This is the structure of a 22 g indoor toy quadcopter. Datum: the floor under the centre of the rotor square, x to the tail, z up.

- Hold four 6 × 15 mm motors upright at x, y = ±24, lower ends at z = 2.2. Each motor's 3.2 × 4.25 mm plug must pass down through its mount; its two 0.6 mm leads run inward.
- Guard the sides of 31.6 mm propellers, tips at z = 18.5 to 20.5.
- Carry a 0.8 mm board, underside z = 18.5, by 1.4 × 4 mm tapping screws at (±18, 0) and (0, ±18).
- Hold a 26 × 17 × 7.5 mm soft cell centred at x = -1.5, underside z = 4.2, released toward the tail by a finger.
- Support a cover at z = 21. Its two spring clips have 1.5 mm holes along y at x = 0, y = ±21.7, z = 17.6, and pull off at 14 N together.
- Survive 1 m falls.
- 300,000 a year.

Falls matter more than flight loads, so I want a plastic that bends: PP, injection moulded in one piece, with every feature drawing along z so that the tool needs no slides.

Each guard is a ring 0.85 mm thick with a 33.8 mm bore that flares upward. Three struts join it to a motor socket. Three ribs in the socket close from a 5.9 to a 5.7 mm circle and grip the 6 mm can; a slit lets the socket spring and the leads out. The can stops on a ledge with a 5.5 mm hole, which passes the plug's 5.3 mm diagonal.

The board's posts have blind pilots, so screw points can't reach the cell. Two lips hold the cell down, with windows below them for the tool's steel. A tongue in the floor latches behind it.

The cover clips over two 1.4 mm pegs. At 7 N each and a 0.7 mm lever, a peg sees 4.9 / 0.27 = 18 MPa, against a yield of about 30 MPa for PP.

CAD program (CadQuery, mm):

```python
"""Frame."""

import math
import cadquery as cq

ROTOR = 24
RING_Z, BELL_Z, LIP_Z, RIM_Z = 15, 18, 20.6, 21  # lower edge, start of the bell mouth, widest line, top
BORE_R, MOUTH_R, RING_R, RING_WALL = 16.9, 18, 18.9, 0.85
DRAFT = 1
STRUT_ANGLE, STRUT_HIGH, INNER_STRUT, OUTER_STRUT = 233, 1.5, 2.2, 1.7  # the rear right ring's inner strut; the others lie 120 degrees on
HOOK_AT, HOOK_LONG, HOOK_SIDE, HOOK_GAP, HOOK_CHEEK, HOOK_BACK, HOOK_DEEP = 8, 3, 1.15, 1.1, 0.9, 1, 1.6  # the hook that pinches a motor's two leads
SOCKET_D, FOOT_D, SOCKET_BORE, LEDGE_Z = 8.2, 7.9, 6.1, 2.2
FOOT_BORE, FUNNEL = 5.5, 30  # the ledge is a funnel that passes the motor's plug at any angle, and touches only the can's rim
GRIP_D, GRIP_RIBS, GRIP_RIB_R, GRIP_LONG, SOCKET_DRAFT = 5.9, 3, 0.3, 8, 0.6  # crush ribs grip the can all along: their circle at the top, closing downward
SLIT_TOP, SLIT_FOOT, SLIT_Z = 30, 58, 9  # degrees wide at its top and its foot, and its height
DECK_Z, WEB, WEB_LONG, RIB, GUSSET_R = 17.6, 1.5, 17, 1.1, 19.2
POST_AT, POST_D, BOARD_Z = 18, 3.4, 18.5
PILOT_D, PILOT_DEEP, PILOT_FLOOR = 1.1, 3.8, 0.8  # blind, so that no screw's point can reach the cell
POST_FOOT_Z = BOARD_Z - PILOT_DEEP - PILOT_FLOOR
RAIL, RAIL_LONG, FRONT_RAIL, REAR_RAIL = 1.6, 8, (-11.5, 9.8), (10.8, 12.2)  # from the cradle's corners to the rings
CELL_X = -1.5
CELL_LONG = 26
CELL_WIDE = 17
CELL_HIGH = 7.5
CELL_PLAY = 0.3
FLOOR_Z, FLOOR, CRADLE_WALL, CRADLE_END, BAY_DRAFT = 4.2, 1.3, 1, 8, 3
BAY_Y, ROOF_Z = CELL_WIDE / 2 + CELL_PLAY, FLOOR_Z + CELL_HIGH + CELL_PLAY
FLARE_X, FLARE, SILL = 6, 24, 0.8  # the mouth: where its sides turn out and by what angle, and how far its floor dips
WINDOW_LONG, WINDOW_Y, LIP_THICK, LIP_RAMP, LIP_RISE = 9.2, 4.9, 0.9, 2.2, 1.5  # a lip over each window keeps the cell down
STOP_X, STOP_WIDE = CELL_X - CELL_LONG / 2 - CELL_PLAY, 6
LATCH_X, LATCH_ROOT, LATCH_WIDE, LATCH_SLOT = CELL_X + CELL_LONG / 2 + CELL_PLAY, -4.6, 5, 1
LATCH_HIGH, LATCH_FACE, LATCH_LAND, LATCH_LONG = 1.5, 85, 0.5, 3.8  # a fingertip on the ramp presses the tooth out of the cell's way
PEG_D, PEG_Y, PEG_SHOULDER = 1.4, 23.1, 21
MOTOR_D = 6
SCREW_D = 1.4
POSTS = [(POST_AT, 0), (0, POST_AT), (-POST_AT, 0), (0, -POST_AT)]


def lean(height, angle=DRAFT):
    return height * math.tan(math.radians(angle))


def turned(shape, angle):
    return shape.rotate((0, 0, 0), (0, 0, 1), angle)


def tapered(x, y, long, wide, z_from, z_to, angle=DRAFT):
    """A block that has its size at z_from and narrows toward z_to; it widens if the angle is negative."""
    less = 2 * lean(abs(z_to - z_from), angle)
    return (
        cq.Workplane("XY", origin=(x, y, z_from))
        .rect(long, wide)
        .workplane(offset=z_to - z_from)
        .rect(long - less, wide - less)
        .loft(ruled=True)
    )


def four_ways(rear_right):
    """What belongs to the rear right rotor, and its mirror images at the other three."""
    return rear_right.mirror("YZ", union=True).mirror("XZ", union=True)


def outline(half, inset, z):
    """A symmetric outline at height z from the corners (x, y, radius) of its right half, nose first, moved in by inset."""
    corners, arcs = half + [(x, -y, r) for x, y, r in half[::-1]], []
    for before, (x, y, radius), after in zip(corners[-1:] + corners, corners, corners[1:] + corners):
        into = cq.Vector(x - before[0], y - before[1], 0).normalized()
        out = cq.Vector(after[0] - x, after[1] - y, 0).normalized()
        move = (into + out) * (inset / (1 + into.dot(out)))
        corner = cq.Vector(x + move.y, y - move.x, z)
        leg = max(radius + math.copysign(1, into.cross(out).z) * inset, 0.2) * math.tan(into.getAngle(out) / 2)
        arcs.append(cq.Edge.makeTangentArc(corner - into * leg, into, corner + out * leg))
    return cq.Wire.assembleEdges(
        [edge for arc, following in zip(arcs, arcs[1:] + arcs)
         for edge in (arc, cq.Edge.makeLine(arc.endPoint(), following.startPoint()))]
    )


def drafted(half, level, low, high, angle, inset=0.0):
    """A prism of that outline, true to size at the level, that narrows upward."""
    wires = [outline(half, inset + lean(z - level, angle), z) for z in (low, high)]
    return cq.Workplane(obj=cq.Solid.makeLoft(wires, True))


DUCT_AT = cq.Location((ROTOR, ROTOR, 0), (0, 0, 1), STRUT_ANGLE)  # x runs along the inner strut


def socket_slit():
    """The slit that lets a motor socket spring and the leads out; its back leans into the bore."""
    def section(z, back, angle):
        points = [(x, side * lean(x, angle / 2), z) for x, side in ((back, -1), (SOCKET_D, -1), (SOCKET_D, 1), (back, 1))]
        return cq.Wire.makePolygon([cq.Vector(*p) for p in points], close=True)

    wires = [section(-1, 1.7, SLIT_FOOT), section(SLIT_Z, SOCKET_BORE / 2 - 0.3, SLIT_TOP)]
    return cq.Workplane(obj=cq.Solid.makeLoft(wires, True))


def socket_bore():
    top, foot_r = RING_Z + STRUT_HIGH, SOCKET_BORE / 2
    top_r = foot_r + lean(top - LEDGE_Z, SOCKET_DRAFT)
    funnel = [(r, LEDGE_Z + lean(r - MOTOR_D / 2, FUNNEL)) for r in (FOOT_BORE / 2 - 0.2, foot_r)]
    bore = (
        cq.Workplane("XZ")
        .polyline([(0, funnel[0][1]), *funnel, (top_r, top - 0.3), (top_r + 0.2, top), (0, top)])
        .close()
        .revolve(360, (0, 0, 0), (0, 1, 0))
    )
    rib_foot_r = GRIP_RIB_R + lean(GRIP_LONG + 1, SOCKET_DRAFT)
    rib = (
        cq.Workplane("XZ", origin=(GRIP_D / 2 + GRIP_RIB_R, 0, LEDGE_Z + GRIP_LONG))
        .polyline([(0, -GRIP_LONG - 1), (rib_foot_r, -GRIP_LONG - 1), (GRIP_RIB_R, 0), (0.05, 1.5), (0, 1.5)])
        .close()
        .revolve(360, (0, 0, 0), (0, 1, 0))
    )
    for k in range(GRIP_RIBS):
        bore = bore.cut(turned(rib, (2 * k + 1) * 180 / GRIP_RIBS))
    return bore


def duct():
    """A guard ring with its bell mouth, three struts, the lead hook and the motor socket."""
    waist = lean(BELL_Z - RING_Z)
    ring = (
        cq.Workplane("XZ")
        .moveTo(BORE_R, RING_Z)
        .lineTo(BORE_R + waist, BELL_Z)
        .tangentArcPoint((MOUTH_R, RIM_Z), relative=False)
        .lineTo(RING_R - 0.35, RIM_Z)
        .tangentArcPoint((RING_R, LIP_Z + 0.1), relative=False)
        .lineTo(RING_R, LIP_Z)
        .moveTo(BORE_R, RING_Z)
        .lineTo(BORE_R + RING_WALL, RING_Z)
        .lineTo(BORE_R + RING_WALL + waist, BELL_Z)
        .tangentArcPoint((RING_R, LIP_Z), relative=False)
        .wire()
        .revolve(360, (0, 0, 0), (0, 1, 0))
    )
    top = RING_Z + STRUT_HIGH
    socket = (
        cq.Workplane("XZ")
        .polyline([(FOOT_BORE / 2 + lean(LEDGE_Z, 2 * DRAFT), 0), (FOOT_D / 2 - 0.3, 0), (FOOT_D / 2, 0.4), (SOCKET_D / 2, RING_Z),
                   (SOCKET_D / 2 - 0.05, top), (FOOT_BORE / 2, top), (FOOT_BORE / 2, LEDGE_Z)])
        .close()
        .revolve(360, (0, 0, 0), (0, 1, 0))
    )
    part = ring.union(socket)
    for k, wide in enumerate((INNER_STRUT, OUTER_STRUT, OUTER_STRUT)):
        half = [(3, wide / 2 + 0.9, 0.3), (4.4, wide / 2, 2), (BORE_R - 0.6, wide / 2, 1.5), (BORE_R + 0.5, wide / 2 + 1.2, 0.2)]
        part = part.union(turned(drafted(half, RING_Z, RING_Z, top, 5), 120 * k))
    hook_wide = HOOK_GAP + 2 * HOOK_CHEEK
    part = part.union(tapered(HOOK_AT, -HOOK_SIDE, HOOK_LONG, hook_wide, RING_Z, RING_Z + HOOK_BACK, 5))
    for side in (-1, 1):
        part = part.union(tapered(HOOK_AT, -HOOK_SIDE + side * (HOOK_GAP + HOOK_CHEEK) / 2, HOOK_LONG, HOOK_CHEEK, RING_Z, RING_Z - HOOK_DEEP))
    part = part.cut(socket_bore()).cut(socket_slit())
    return cq.Workplane(obj=part.val().moved(DUCT_AT))


def ring_room():
    """All that lies within the middle of the rear right ring's wall, from its lower edge up."""
    middle = BORE_R + RING_WALL / 2
    room = (
        cq.Workplane("XZ")
        .polyline([(0, RING_Z), (middle, RING_Z), (middle + 0.15, BELL_Z + 0.8), (MOUTH_R + 0.2, LIP_Z), (MOUTH_R + 0.2, RIM_Z + 1), (0, RIM_Z + 1)])
        .close()
        .revolve(360, (0, 0, 0), (0, 1, 0))
    )
    return cq.Workplane(obj=room.val().moved(DUCT_AT))


def gusset_cone():
    """Within this the webs and rails run up under the rear right ring's lip."""
    cone = cq.Solid.makeCone(GUSSET_R + 0.3, GUSSET_R, LIP_Z - DECK_Z, cq.Vector(0, 0, DECK_Z), cq.Vector(0, 0, 1))
    return cq.Workplane(obj=cone.moved(DUCT_AT))


def across(profile, wide):
    """A prism across the aircraft, from its corners (x, z)."""
    return cq.Workplane("XZ").polyline(profile).close().extrude(wide / 2, both=True)


def cradle_plan(wall, end):
    """The right half of the bay at its floor, or of a line that far outside it."""
    bend_x = FLARE_X - lean(wall, FLARE / 2)
    return [(-end, BAY_Y + wall, 0.3), (bend_x, BAY_Y + wall, 1 + wall), (end, BAY_Y + wall + lean(end - bend_x, FLARE), 0.3)]


def cell_bay():
    """The room between the cradle's sides with its flared mouth and sill, and the ways to the front stop and over the latch."""
    end, latch_end = CRADLE_END + 0.3, LATCH_X + LATCH_LONG + 0.2
    over_floor = across([(-POST_AT, FLOOR_Z), (FLARE_X - 0.5, FLOOR_Z), (CRADLE_END, FLOOR_Z - SILL), (POST_AT, FLOOR_Z - SILL), (POST_AT, RIM_Z), (-POST_AT, RIM_Z)], 2 * ROTOR)
    return (
        drafted(cradle_plan(0, end), FLOOR_Z, FLOOR_Z - FLOOR, RIM_Z + 1, -BAY_DRAFT)
        .intersect(over_floor)
        .union(tapered(STOP_X / 2, 0, -STOP_X, STOP_WIDE + 1, FLOOR_Z, RIM_Z, -BAY_DRAFT))
        .union(tapered((CRADLE_END + latch_end) / 2, 0, latch_end - CRADLE_END, LATCH_WIDE + LATCH_SLOT, FLOOR_Z - SILL, RIM_Z, -BAY_DRAFT))
    )


def cradle_windows(thick=0.0):
    """The windows in the cradle's sides, up to their lips, which turn up toward the mouth; or up to that far above."""
    low, lip_z, end = FLOOR_Z - FLOOR - 1, ROOF_Z + thick, WINDOW_LONG / 2 - lean(ROOF_Z - FLOOR_Z, BAY_DRAFT)
    outer_y = BAY_Y + (CRADLE_WALL if thick else 3 * CRADLE_WALL) + lean(ROOF_Z - low, BAY_DRAFT)
    return (
        tapered(0, (WINDOW_Y + outer_y) / 2, WINDOW_LONG, outer_y - WINDOW_Y, low, DECK_Z, BAY_DRAFT)
        .mirror("XZ", union=True)
        .intersect(across([(-WINDOW_LONG, low), (WINDOW_LONG, low), (end, lip_z + LIP_RISE), (end - LIP_RAMP, lip_z), (-WINDOW_LONG, lip_z)], 2 * ROTOR))
    )


def cell_latch():
    """A long tongue in the cradle's floor, with a square-faced tooth behind the cell and a ramp that runs down below the floor."""
    tip_x, top = LATCH_X + LATCH_LONG, FLOOR_Z + LATCH_HIGH
    return across([(-CRADLE_END, FLOOR_Z - FLOOR), (tip_x, FLOOR_Z - FLOOR), (tip_x, FLOOR_Z - SILL), (LATCH_X + LATCH_LAND, top),
                   (LATCH_X + lean(LATCH_HIGH, 90 - LATCH_FACE), top), (LATCH_X, FLOOR_Z), (-CRADLE_END, FLOOR_Z)], LATCH_WIDE)


def make_frame():
    # webs from ring to ring and rails from the cradle to the rings, with gussets at their ends
    web = tapered(POST_AT, 0, WEB, WEB_LONG, LIP_Z, RING_Z)
    frame = web
    for k in (1, 2, 3):
        frame = frame.union(turned(web, 90 * k))
    rail = tapered(0, 0, RAIL_LONG, RAIL, LIP_Z, RING_Z)
    for side in (-1, 1):
        for (x, y), turn in ((FRONT_RAIL, 0), (REAR_RAIL, FLARE)):
            frame = frame.union(turned(rail, side * turn).translate((x, side * y, 0)))
    above_deck = (
        cq.Workplane("XY", origin=(0, 0, DECK_Z))
        .box(4 * ROTOR, 4 * ROTOR, 5, centered=(True, True, False))
        .cut(four_ways(gusset_cone()))
    )
    frame = frame.cut(above_deck).cut(four_ways(ring_room()))
    # ribs from the cradle through the side posts to the pegs' shoulders
    for side in (-1, 1):
        frame = frame.union(tapered(0, side * (BAY_Y + PEG_SHOULDER) / 2, RIB, PEG_SHOULDER - BAY_Y, DECK_Z, RING_Z))
    # cradle, and a strap forward that rises to the front post as the cell's stop
    front_x = STOP_X - CRADLE_WALL - lean(DECK_Z - FLOOR_Z, BAY_DRAFT)
    frame = (
        frame.union(drafted(cradle_plan(CRADLE_WALL, CRADLE_END), FLOOR_Z, FLOOR_Z - FLOOR, DECK_Z, -BAY_DRAFT))
        .union(tapered((front_x + LATCH_ROOT) / 2, 0, LATCH_ROOT - front_x, STOP_WIDE, DECK_Z, FLOOR_Z - FLOOR, BAY_DRAFT))
        .union(tapered((STOP_X - POST_AT) / 2, 0, POST_AT + STOP_X, WEB, DECK_Z, POST_FOOT_Z))
        .cut(cell_bay())
    )
    # lips, windows and latch
    frame = (
        frame.union(cradle_windows(LIP_THICK))
        .cut(cradle_windows())
        .cut(tapered(LATCH_ROOT + CRADLE_END, 0, 2 * CRADLE_END, LATCH_WIDE + 2 * LATCH_SLOT, FLOOR_Z + 0.5, FLOOR_Z - FLOOR - 0.5, -DRAFT))
        .union(cell_latch())
    )
    # board posts
    post = (
        cq.Workplane("XZ")
        .polyline([(0, POST_FOOT_Z), (POST_D / 2 - lean(DECK_Z - POST_FOOT_Z, 2 * DRAFT), POST_FOOT_Z), (POST_D / 2, DECK_Z),
                   (POST_D / 2 - lean(BOARD_Z - DECK_Z, 2 * DRAFT), BOARD_Z), (0, BOARD_Z)])
        .close()
        .revolve(360, (0, 0, 0), (0, 1, 0))
    )
    for x, y in POSTS:
        frame = frame.union(post.translate((x, y, 0)))
    # canopy pegs
    peg = (
        cq.Workplane("XY", origin=(0, 0, DECK_Z))
        .polyline([(0, POST_AT), (PEG_D / 2, POST_AT), (PEG_D / 2, PEG_Y - 0.7), (0.3, PEG_Y), (0, PEG_Y)])
        .close()
        .revolve(360, (0, 0, 0), (0, 1, 0))
    )
    frame = frame.union(peg).union(turned(peg, 180))
    frame = (
        frame.copyWorkplane(cq.Workplane("XY", origin=(0, 0, BOARD_Z)))
        .pushPoints(POSTS)
        .cskHole(PILOT_D, SCREW_D + 0.1, 60, depth=PILOT_DEEP)
    )
    return frame.union(four_ways(duct()))


result = make_frame()
```
